- Turned by a handwheel, it raises and lowers a valve's stem without moving along it.
- Datum: stem axis, vertical.
- Stem: Tr28 × 10, pitch 5, left hand, non-turning, stainless steel.
- Bearings: two PTFE-lined bushes of 50 mm bore, with 65 mm flanges facing outward, 54 mm apart over the flanges. The bore's edges are rounded 2 mm. End play should be about half a millimetre.
- Room under the lower flange: 80 mm across, 20 deep.
- Wheel: hub 40 mm high, bore 45, keyway 10 wide. Above it come a 1.5 mm washer and a nut threaded M42 × 1.5, with 8.5 mm of thread.
- Loads: 20 kN up when shutting and 118 Nm from the wheel; 80 kN either way and 475 Nm in overload.
- Outdoors or indoors, seldom worked; 3,000 a year.

The stem is the dearer piece to replace, so this one should wear first. Phosphor bronze runs well on stainless steel, and the shape turns from tube, with the keyway milled afterwards.

A collar 60 mm across and 8 thick bears under the lower bush when shutting. The journal is 49.95 mm, and its shoulder stands 54.6 mm above the collar's face, so the wheel's hub clamps there with 0.6 mm of end play.

Only the top 50 mm carries the trapezoidal thread, and below it a 30 mm bore clears the stem. Ten grooves give about 2,000 mm² of flank, so 20 kN puts 10 MPa on them.

The key is sunk 5 mm, which leaves 3.25 mm of wall over the thread. A bigger key would cut that further.

When the stem is pulled up, the load passes through the M42 thread. It is expected to begin yielding at 80 kN, and this must be tested.

CAD program (FreeCAD, mm):

```python
"""Stem nut."""

import math

import FreeCAD as App
import Part
from FreeCAD import Vector

AXIS_Z = 147  # middle of the valve's waterway above the valve's feet
BODY_TOP = 185
JOINT_GAP = 2.5
JOINT_Z = AXIS_Z + BODY_TOP + JOINT_GAP
YOKE_TOP = 327
YOKE_BORE = 55
THRUST_Z = 278
SLOT_Z = 87
TEE_H = 36
LEAD = 10
STARTS = 2
NUT_MINOR = 23
NUT_MAJOR = 28.5
GROOVE_TIP = 1.8
FLANK = 15
STEM_Z = AXIS_Z + SLOT_Z + TEE_H
THREAD_LOW = 240
COLLAR_D, COLLAR_T, END_PLAY = 60, 8, 0.6
THRUST_T = 2.5
JOURNAL_D = YOKE_BORE - 2 * THRUST_T - 0.05
SLEEVE_Z = JOINT_Z + THRUST_Z - THRUST_T - COLLAR_T
HUB_Z = JOINT_Z + YOKE_TOP + THRUST_T + END_PLAY
SLEEVE_THREAD = 42
SLEEVE_BORE = 30
NUT_L = 50
KEY_B = 10
KEY_H = 8
KEY_L = 32
KEY_SUNK = 5
WHEEL_TURN = 20
HUB_H = 40
HUB_BORE = 45
SEAT_D = HUB_BORE - 0.05  # of the stem nut, in the hub
SHIM_T = 1.5
CAP_H = 13
CAP_LIP = 2
CAP_Z = HUB_Z + HUB_H + SHIM_T
SLEEVE_L = CAP_Z + CAP_H - CAP_LIP - 1.5 - SLEEVE_Z


def section(profile):
    """The closed wire through points (radius, z)."""
    points = [Vector(r, 0, z) for r, z in profile]
    return Part.makePolygon(points + points[:1])


def turned(profile):
    """A piece turned about z from its half section (radius, z), with its seam at -x."""
    piece = Part.Face(section(profile)).revolve(Vector(0, 0, 0), Vector(0, 0, 1), 360)
    return piece.rotated(Vector(0, 0, 0), Vector(0, 0, 1), 180)


def thread_grooves(root, crest, low, high):
    """The trapezoidal groove of each start between two heights, from its root's diameter to just past its crest's."""
    pitch, r0, r1 = LEAD / STARTS, root / 2, crest / 2 + math.copysign(0.2, crest - root)
    w0, w1 = GROOVE_TIP / 2, GROOVE_TIP / 2 + abs(r1 - r0) * math.tan(math.radians(FLANK))
    turns = math.ceil((high - low) / LEAD)
    helix = Part.makeLongHelix(LEAD, turns * LEAD, r0, 0, True)  # left-handed
    profile = section([(r0, -w0), (r1, -w1), (r1, w1), (r0, w0)])
    groove = Part.Wire(helix.Edges).makePipeShell([profile], True, True)
    return [groove.translated(Vector(0, 0, low + k * pitch)) for k in range(STARTS)]


def sleeve_profile():
    shoulder, seat, thread = HUB_Z - SLEEVE_Z, SEAT_D / 2, SLEEVE_THREAD / 2
    end, inner = shoulder + HUB_H - 2.5, SLEEVE_L - NUT_L
    return [(SLEEVE_BORE / 2, 0), (COLLAR_D / 2, 0), (COLLAR_D / 2, COLLAR_T),
            (JOURNAL_D / 2, COLLAR_T), (JOURNAL_D / 2, shoulder - 0.5), (JOURNAL_D / 2 - 0.5, shoulder),
            (seat, shoulder), (seat, end - 0.5), (seat - 0.5, end),
            (thread - 1.1, end), (thread - 1.1, end + 2.5), (thread, end + 2.5), (thread, SLEEVE_L - 1), (thread - 1, SLEEVE_L),
            (NUT_MINOR / 2, SLEEVE_L), (NUT_MINOR / 2, inner), (SLEEVE_BORE / 2, inner)]


def key_slot(origin):
    """The round-ended keyway along z, cut outwards in x from the middle of its floor."""
    b, s = KEY_B / 2, (KEY_L - KEY_B) / 2
    p1, p2 = origin + Vector(0, -b, -s), origin + Vector(0, -b, s)
    p3, p4 = origin + Vector(0, b, s), origin + Vector(0, b, -s)
    top, bottom = origin + Vector(0, 0, KEY_L / 2), origin - Vector(0, 0, KEY_L / 2)
    outline = Part.Wire([
        Part.LineSegment(p1, p2).toShape(),
        Part.Arc(p2, top, p3).toShape(),
        Part.LineSegment(p3, p4).toShape(),
        Part.Arc(p4, bottom, p1).toShape(),
    ])
    return Part.Face(outline).extrude(Vector(KEY_H, 0, 0))


KEY_ORIGIN = Vector(HUB_BORE / 2 - KEY_SUNK, 0, HUB_Z - SLEEVE_Z + HUB_H / 2 - 1.5)
MESH_Z = STEM_Z + THREAD_LOW + LEAD / STARTS / 2 + LEAD * WHEEL_TURN / -360 - SLEEVE_Z  # where a groove of the nut faces a crest of the stem

nut = turned(sleeve_profile())
inner = SLEEVE_L - NUT_L
for groove in thread_grooves(NUT_MAJOR, NUT_MINOR, inner - (inner - MESH_Z) % LEAD - LEAD, SLEEVE_L + 2):
    nut = nut.cut(groove)
nut = nut.cut(key_slot(KEY_ORIGIN))

result = nut
Part.show(result)
```
